On a robot's forearm the cable conduit has to unplug as one unit, and this part holds its end. The conduit's gland has an M25 thread, 11 mm long, and a 32 mm collar. The part lies in a 56 mm hole of a plastic cover, on a steel tongue 6 mm below the cover's surface. A round plug of 32 mm serves as the gland's nut, and passes a 33 mm hole in the tongue. Round the common centre the tongue has four M4 threads on a 44 mm circle; on the same circle, midway between two of them at either side, the tips of two M3 screws end level with its top and may stand slightly proud. The swinging conduit tugs with up to 50 N, 118 mm above the surface. Needed: 50 a year.

The tongue must take the conduit's pull, not the plastic cover. A disc of 54 mm drops through the 56 mm hole with 1 mm to spare all round, and at 6 mm thick it ends flush with the surface. The gland passes a 25.5 mm hole, and 5 mm of its thread are left below for a nut.

The tug makes 50 × 0.118 = 5.9 N m. Two pairs of M4 screws, 31 mm apart, take it with about 95 N each. Their button heads fit between the gland's collar and the disc's edge.

If the M3 tips stood proud, the disc would rock on them. Two blind holes in its underside, 4.5 mm across and 3 deep at the point, give them room without showing on top. The disc is laser-cut from 6061-T6, drilled and painted.

The model, in CadQuery:

```python
"""Conduit plate; z = 0 is its underside, which lies on the tongue, and the cover's surface is at z = 6."""

import cadquery as cq

CLEAR = {3: 3.4, 4: 4.5, 5: 5.5, 6: 6.6, 8: 9, 10: 11, 12: 13.5}  # ISO 273 medium
RELIEF_THREAD = 25
CONDUIT_PLATE = (54, 6)
CONDUIT_PCD = 44

TIP_RELIEF = (CLEAR[4], 3)  # drill, and depth of its point: room under the plate for the tips of the two M3 screws


def make_conduit_plate():
    plate = (
        cq.Workplane("XY")
        .circle(CONDUIT_PLATE[0] / 2)
        .circle((RELIEF_THREAD + 0.5) / 2)
        .extrude(CONDUIT_PLATE[1])
        .faces(">Z")
        .workplane(origin=(0, 0, 0))
        .polarArray(CONDUIT_PCD / 2, 45, 360, 4)
        .hole(CLEAR[4])
    )
    d, deep = TIP_RELIEF
    tip = (
        cq.Workplane("XZ")
        .polyline([(0, 0), (d / 2, 0), (d / 2, deep - 0.3 * d), (0, deep)])
        .close()
        .revolve(360, (0, 0, 0), (0, 1, 0))
    )
    for x in (CONDUIT_PCD / 2, -CONDUIT_PCD / 2):
        plate = plate.cut(tip.translate((x, 0, 0)))
    return plate


result = make_conduit_plate()
```
